Under each rear corner of a robot's tall mast, a pad rests on the top edge of an upright web and overhangs it on the outside. Design the support for that overhang. Taking the web's outer face and the base plate's top as datums, the pad's underside is 171 mm up and reaches 70 mm out, and the base plate reaches 140 mm out. The mast's column presses down 35 mm out from the web with up to 5 kN when the loaded robot brakes. Each robot has one on either side, which makes 1,000 a year, for dry indoor use.

Left alone, the overhanging pad would twist the web's top edge outwards. A flat upright plate, welded to web, pad and base, carries the load straight down.

I cut it by laser from 10 mm S235. The top is 66 mm wide and stops 4 mm short of the pad's edge, which leaves a ledge for the weld. The outer edge slopes out to a foot 110 mm wide, so the plate braces the web against leaning as well as standing under the load. The foot ends 30 mm inside the base's edge.

At the top, the narrowest section, 5,000 N over 66 x 10 mm is under 8 MPa. The thickness is there for stiffness and easy welding. The plate is flat and has no front or back, so one piece fits both sides.

The model, in FreeCAD:

```python
"""Gusset. x runs from the robot's middle and z from the ground: the web's outer face is at x = 280, the base plate's top (FLOOR) at z = 40."""

import FreeCAD as App
import Part
from FreeCAD import Vector

BASE_Z, BASE_T = 28, 12
FLOOR = BASE_Z + BASE_T
WEB_X = 268
WEB_T = 12
PAD_X = (234, 350)
PAD_Z = 211
GUSSET_T = 10


def make_gusset():
    points = [(WEB_X + WEB_T, FLOOR), (PAD_X[1] + 40, FLOOR), (PAD_X[1] - 4, PAD_Z), (WEB_X + WEB_T, PAD_Z)]
    profile = Part.makePolygon([Vector(x, -GUSSET_T / 2, z) for x, z in points + points[:1]])
    return Part.Face(profile).extrude(Vector(0, GUSSET_T, 0))


result = make_gusset()
Part.show(result)
```
